- Holds one bearing of a drive shaft in a carriage's head. The same cover serves both sides.
- Datum: the head's side face, on the shaft's axis; depths inward.
- Head: bore 45 H7, opening into a recess of diameter 53.4, 4 deep. M4 threads stand on a rectangle of 47 x 27 in the recess's floor. At each, the recess's wall is cut back to a diameter of 4.5 for the screw, and of 8.4, 2.5 deep, for its head.
- Bearing: 12 x 28 x 8, its inner face at depth 16.5. Behind its outer ring goes a 1.4 mm shim or wave washer.
- The 12 mm shaft passes out on one side.
- A motor bracket sits flat on the side face and centres in the cover with a spigot of diameter 48, 2 long, notched to a diameter of 8.4 round each of the cover's four screws. Nothing may stand proud.
- Load: up to 850 N across the bearing.
- 1,200 a year.

Shaft, head and motor all centre on this piece, so its diameters must run true to each other. It is turned from 6061-T6, with the spigot and the 28 mm bearing seat finished in one chucking, concentric within 0.02 mm.

The spigot reaches 16.5 mm deep. The seat is 9.4 mm long: 8 mm for the bearing and 1.4 mm for shim or washer. The load presses on it with 850 / (28 x 8) = 3.8 MPa.

Outside, a 48 mm dish 2.2 mm deep takes the bracket's spigot. Six hollows between 1.6 mm ribs go 4.5 mm deep and leave 2.6 mm over the bearing's shoulder.

The screws stand on a radius of 27.1 mm, just outside the 53 mm rim. Their heads press on scallops in it, 2.4 mm deep, so an M4 button head of 2.2 mm stays below the face. The centre hole is 13 mm.

The part in CadQuery (millimetres):

```python
"""Bearing cover. Its outer face lies on z = 0."""

import math

import cadquery as cq

CLEARANCE = {3: 3.4, 4: 4.5, 5: 5.5, 6: 6.6}
LEAD_IN = 0.5
EDGE_BREAK = 0.3
SHAFT_BEARING = (12, 17.1, 28, 8)  # 6001
WAVE_H = 1.4
PULLEY_W = 27
FLANGE_L = 3
CHEEK_W = 66
HEAD_BORE = 45
COVER_SCREWS = (27, 47)
COVER_D = 53
COVER_T = 4
SPIGOT_PLAY = 0.02
COVER_SCREW_BORE, COVER_SCREW_SINK = 8.4, 2.4
DISH_D, DISH_STEP, DISH_HUB_D, DISH_DEPTH, COVER_HOLE = 48, 2.2, 18, 3, 13
RIBS, RIB_W, RIB_POCKET_D, RIB_POCKET_DEPTH, RIB_POCKET_R = 6, 1.6, (19, 41), 4.5, 1.6
BEARING_X = PULLEY_W / 2 + FLANGE_L
COVER_L = CHEEK_W / 2 - BEARING_X


def rib_pocket():
    """The hollow between the rib along y and the next one."""
    pocket = cq.Sketch().circle(RIB_POCKET_D[1] / 2).circle(RIB_POCKET_D[0] / 2, mode="s")
    reach = (RIB_W + COVER_D) / 2
    for turn in (0, 180 - 360 / RIBS):
        centre = (reach * math.cos(math.radians(turn)), reach * math.sin(math.radians(turn)))
        pocket = pocket.push([centre]).rect(COVER_D, COVER_D, angle=turn, mode="i").reset()
    return pocket.vertices().fillet(RIB_POCKET_R).reset()


COVER_SEAT_L = SHAFT_BEARING[3] + WAVE_H  # behind the bearing lies a shim at the input end, and a wave washer at the other

spigot, seat, shoulder = (HEAD_BORE - SPIGOT_PLAY) / 2, SHAFT_BEARING[2] / 2, COVER_SEAT_L - COVER_L
cover = (
    cq.Workplane("XZ")
    .polyline([
        (COVER_HOLE / 2, -DISH_DEPTH), (DISH_HUB_D / 2, -DISH_DEPTH), (DISH_D / 2, -DISH_STEP), (DISH_D / 2, 0),
        (COVER_D / 2 - EDGE_BREAK, 0), (COVER_D / 2, -EDGE_BREAK), (COVER_D / 2, -COVER_T), (spigot, -COVER_T),
        (spigot, LEAD_IN - COVER_L), (spigot - LEAD_IN, -COVER_L), (seat + LEAD_IN, -COVER_L), (seat, LEAD_IN - COVER_L),
        (seat, shoulder), (COVER_HOLE / 2, shoulder)])
    .close()
    .revolve(360, (0, 0, 0), (0, 1, 0))
)

pocket = cq.Workplane("XY").placeSketch(rib_pocket()).extrude(-RIB_POCKET_DEPTH)
for i in range(RIBS):
    cover = cover.cut(pocket.rotate((0, 0, 0), (0, 0, 1), i * 360 / RIBS))

# the screws' heads bear on scallops in the rim
screws = cq.Workplane("XY").rarray(*COVER_SCREWS[::-1], 2, 2)
cover = cover.cut(screws.circle(COVER_SCREW_BORE / 2).extrude(-COVER_SCREW_SINK))
screws = cq.Workplane("XY").rarray(*COVER_SCREWS[::-1], 2, 2)
cover = cover.cut(screws.circle(CLEARANCE[4] / 2).extrude(-COVER_T))

result = cover
```
